This part carries the drive of an orbital shaker inside a dry housing, 3,000 a year. From the motor's axis (y rearward) and its own underside, it holds a motor below (30 mm pilot, M4 screws at ±17, ±17), three 22 x 7 mm crank bearings with tops 10 mm up at (±49, 28) and (0, -56), each pressed down by up to 320 N, and at (±65, 0) two 21 mm springs pushing up with 266 N round 10 mm posts that circle by 1.5 mm. A counterweight of 46.5 mm radius turns 11 mm up; M6 housing screws stand at (±81, -56) and (±81, 22), 16 mm housing pillars at (±78, -104.5), a 132 x 66 mm circuit board with M3 screws at x 0, ±60 and y -78, -132 lies above a warm power supply, and a sheet wall is screwed on at y 49.5, x ±80.

Laser-cut S235 plate needs no tool, and its weight helps to steady a shaker. The 10 mm thickness is a 7 mm bearing seat over a 3 mm lip; the lip's 18 mm hole lets it carry the outer ring only. The seats are 21.99 mm for a press fit and are bored in one set-up with the motor's 30 mm register, because the cranks can bind if their spacing is off.

The motor screws sit in counterbores 4.5 mm deep. Their 4 mm heads would otherwise hit the counterweight, which turns 1 mm above the plate. Holes of 15 mm leave the circling posts 7.5 - 5 - 1.5 = 1 mm, and recesses of 21.4 mm underneath centre the springs.

In front the plate narrows to 132 mm to pass between the pillars and carries the board on six M3 threads. A 100 x 44 mm window there lets the supply's warm air rise. The rear edge has two M4 threads for the wall, and the top three for clips and an earth tag.

The model, in CadQuery:

```python
"""Chassis."""

import math
import cadquery as cq

CHASSIS_Z = 46
CHASSIS_T = 10
CHASSIS_HALF, CHASSIS_FRONT, CHASSIS_REAR = 92, -70, 49.5
TONGUE_HALF, TONGUE_Y, AIRWAY = 66, -138, (100, 44)
BOLTS = [(x, y) for x in (-81, 81) for y in (-56, 22)]  # like all sizes of the chassis, from the motor's axis
IDLERS = [(-49, 28), (49, 28), (0, -56)]
BEARING_W = 7
LIP_D = 18
LEAD_IN = 0.5
SEAT_D = 21.99
PILOT_D = 30
MOTOR_SCREWS = [(x, y) for x in (-17, 17) for y in (-17, 17)]
SINKING = (8, 4.5)  # counterbore for M4
CHASSIS_STUDS = [(78, -22), (58, -64), (-80, -18)]
TIES = [(-65, 0), (65, 0)]
TIE_HOLE = 15
COIL_D = 21
COIL_SEAT = (COIL_D + 0.4, 1.5)
BOARD_Y = -105
BOARD_SCREWS = [(x, y) for x in (-60, 0, 60) for y in (-27, 27)]
BULKHEAD_SCREWS = [(x, CHASSIS_Z + CHASSIS_T / 2) for x in (-80, 80)]
PITCH = {3: 0.5, 4: 0.7, 5: 0.8, 6: 1}
M4_THREAD = 8


def tan(degrees):
    return math.tan(math.radians(degrees))


def both_halves(corners):
    return corners + [(-x, y) for x, y in reversed(corners)]


def tapped(d, depth):
    """A blind thread from z = 0 down, with the drilled hole 1.6 pitches deeper and the drill's point."""
    core, end = (d - PITCH[d]) / 2, depth + 1.6 * PITCH[d]
    return (
        cq.Workplane("XZ")
        .polyline([(0, 0), (0, -end - core * tan(31)), (core, -end), (core, -depth), (d / 2, -depth), (d / 2, 0)])
        .close()
        .revolve(360, (0, 0, 0), (0, 1, 0))
    )


airway = (
    cq.Workplane("XY")
    .center(0, BOARD_Y)
    .rect(*AIRWAY)
    .extrude(CHASSIS_T)
    .edges("|Z")
    .fillet(5)
)

chassis = (
    cq.Workplane("XY")
    .polyline(both_halves([(TONGUE_HALF, TONGUE_Y), (TONGUE_HALF, CHASSIS_FRONT), (CHASSIS_HALF, CHASSIS_FRONT), (CHASSIS_HALF, CHASSIS_REAR)]))
    .close()
    .extrude(CHASSIS_T)
    .edges("|Z")
    .fillet(4)
    .cut(airway)
)

# bearing seats, with a lead-in
chassis = (
    chassis.faces(">Z")
    .workplane(origin=(0, 0, 0))
    .pushPoints(IDLERS)
    .cboreHole(LIP_D, SEAT_D, BEARING_W)
    .faces(">Z")
    .edges(cq.selectors.RadiusNthSelector(-1))
    .chamfer(LEAD_IN)
)

chassis = (
    chassis.faces(">Z")
    .workplane(origin=(0, 0, 0))
    .hole(PILOT_D)
    .pushPoints(MOTOR_SCREWS)
    .cboreHole(4.5, *SINKING)
    .pushPoints(BOLTS)
    .hole(6.6)
    .pushPoints([(x, y + BOARD_Y) for x, y in BOARD_SCREWS])
    .hole(3)
    .pushPoints(CHASSIS_STUDS)
    .hole(4)
)

chassis = (
    chassis.faces("<Z")
    .workplane(origin=(0, 0, 0))
    .pushPoints(TIES)
    .cboreHole(TIE_HOLE, *COIL_SEAT)
)

thread = tapped(4, M4_THREAD).rotate((0, 0, 0), (1, 0, 0), -90)
for x, _ in BULKHEAD_SCREWS:
    chassis = chassis.cut(thread.translate((x, CHASSIS_REAR, CHASSIS_T / 2)))

result = chassis
```
